A mapping camera rides on the back of a survey aircraft's instrument box and looks straight down. This part holds it there and keeps dust and knocks off it.

Datum: centre of the box's back face; x across, y up, z away from the box.
- Box: M3 screws come out of it at x = ±52, y = -9 and 29. They are driven from inside the box.
- Camera: 92 x 44 x 42 mm, centred at y = 13, from z = 4 to 46. Two M3 threads in its rear face at x = ±30.
- Lens: 38 mm barrel that stands 24 mm out of the camera's underside, at z = 24.
- A video plug, 12 x 7 mm, goes in from the +x side at y = 20, z = 34.
- A plug from the box enters the camera's front face.
- Mass held: 190 g, at 7 g in a landing (13 N).
- 50 a year, dry weather.

The difficulty is getting a camera with a fixed, sticking-out lens into a closed shell. The housing is a five-sided shell, open toward the box. The hole for the lens is a slot, 41 mm wide, that runs out to the open rim, so the camera slides straight in with its lens on.

The camera's back rests on the 2 mm rear wall and is held by two screws through it. The front stays free for the plug from the box.

The four box screws need threads in plastic, so four bosses of 4.5 mm radius stand along the side walls, each with a 4 mm hole for a heat-set M3 insert. The bosses clear the camera's ends by 1.5 mm, which leads to the 114 mm width. A 20 x 12 mm window in the side lets the video plug in.

The shell alone wouldn't keep dust out. The slot leaves 5 mm open between lens and box and 1.5 mm beside the lens, and the window up to 4 mm round the plug. Two pieces of soft closed-cell foam close them. One is a pad 50 x 47 mm and 8 mm thick, squeezed into the 6 mm between camera and floor, from the rear wall to the box. Its 37 mm hole grips the barrel, and is centred 22 mm from the pad's rear edge, so that the front edge stands 1 mm out of the rim and is pressed by the box. The pad goes on the lens before the camera slides in. The other is a collar on the video plug, 22 x 14 mm outside and 4 mm thick, with an 11 x 6 mm hole, pressed into the window.

In a mould only the side window would need a slide; the bosses and the slot, which is open at the rim, draw straight out. But 50 a year don't pay for any mould, so the part is printed in PA12, with 2 mm walls, which is ample for 13 N.

CAD program (CadQuery, mm):

```python
"""Camera housing. Open toward the sensor box; the lens looks down through its floor."""

import cadquery as cq

CLEAR = {2: 2.4, 2.5: 2.9, 3: 3.4, 4: 4.5}
CAMERA_HOUSE, CAMERA_Y, CAMERA_WALL, LENS_D = (114, 60, 48), 13, 2, 40
CAMERA_SCREWS = [(x, CAMERA_Y + y) for x in (-52, 52) for y in (-22, 16)]
CAMERA_HOLES = [(-30, CAMERA_Y), (30, CAMERA_Y)]
VIDEO_AT = (20, 34)
PLUG_WINDOW = (20, 12)
LENS_Z = CAMERA_HOUSE[2] / 2

w, h, depth = CAMERA_HOUSE
house = (
    cq.Workplane("XY")
    .center(0, CAMERA_Y)
    .rect(w, h)
    .extrude(depth)
    .edges("|Z")
    .fillet(6)
    .faces(">Z")
    .edges()
    .fillet(2.5)
)
posts = cq.Workplane("XY").pushPoints(CAMERA_SCREWS).circle(4.5).extrude(depth - CAMERA_WALL)
cavity = (
    cq.Workplane("XY")
    .center(0, CAMERA_Y)
    .rect(w - 2 * CAMERA_WALL, h - 2 * CAMERA_WALL)
    .extrude(depth - CAMERA_WALL)
    .edges("|Z")
    .fillet(4)
    .cut(posts)
)
lens_slot = (
    cq.Workplane("XZ")
    .workplane(offset=h / 2 - CAMERA_Y)
    .slot2D(2 * LENS_Z + LENS_D + 1, LENS_D + 1, 90)  # a foam pad round the lens closes it
    .extrude(-CAMERA_WALL)
)
inserts = cq.Workplane("XY").pushPoints(CAMERA_SCREWS).circle(4 / 2).extrude(8)  # heat-set inserts
camera_holes = cq.Workplane("XY").pushPoints(CAMERA_HOLES).circle(CLEAR[3] / 2).extrude(depth)
plug_window = (
    cq.Workplane("YZ")
    .workplane(offset=w / 2)  # the video plug goes in from outside, in a foam collar
    .center(*VIDEO_AT)
    .slot2D(*PLUG_WINDOW, 90)
    .extrude(-CAMERA_WALL)
)

result = house.cut(cavity).cut(lens_slot).cut(inserts).cut(camera_holes).cut(plug_window)
```
